At each corner of a floating steel base, this part holds up a 40 mm aluminium optics plate: it stands on a steel cap, whose top reaches at least 42.5 mm from the corner's vertical axis on every side, and meets the plate's underside 115 mm above that top, level with the other three corners. Two M8 screws run down from the plate into the cap, 24 mm either side of the axis, and square to their row a fixed frame rail lies 50.5 mm from the axis, while the base can drift 4 mm. With 40 tools a year, 160 are needed, each bearing about 320 N by estimate (130 kg × 9.81 / 4) and 81 N sideways as a driven carriage on the plate accelerates (500 N × 240 / 370 / 4), in a cleanroom at 20 to 24 °C.

This is a spacer that must be stiff and exactly as tall as its three partners; the load itself is small. I saw it from 80 mm square 6061 bar and face both ends to 115 mm, since one odd column would twist the plate once the screws are tight.

The screws fix the width. Their holes reach 24 + 6 = 30 mm from the axis, so a 60 mm bar would have no wall left, while 80 mm leaves 10 mm. It also stays on the cap and 10.5 mm from the frame rail, more than the 4 mm drift. Under 81 N sideways it bends 81 × 115³ / (12 × 69,000 × 80⁴ / 12) = 0.00004 mm. So short a block shears more than it bends, by 1.2 × 81 × 115 / (26,000 × 80²) = 0.00007 mm, which makes about 0.0001 mm in all and is still next to nothing.

The two holes are 12 mm for M8 screws. That leaves 2 mm all round, so a drill that wanders over 115 mm does no harm.

Aluminium weighs 1.9 kg a column against 5.6 kg in steel, which spares the floating base about 15 kg. Over 4 °C it grows 0.011 mm, alike at all four corners, so the plate stays level. It is anodised black.

The part in CadQuery (millimetres):

```python
"""Column."""

import cadquery as cq

CAP_ZS = (901, 945)
COLUMN = 80
COLUMN_SCREW_X = 24
PLATE_ZS = (1060, 1100)

result = (
    cq.Workplane("XY")
    .rect(COLUMN, COLUMN)
    .pushPoints([(-COLUMN_SCREW_X, 0), (COLUMN_SCREW_X, 0)])
    .circle(12 / 2)
    .extrude(PLATE_ZS[0] - CAP_ZS[1])
)
```
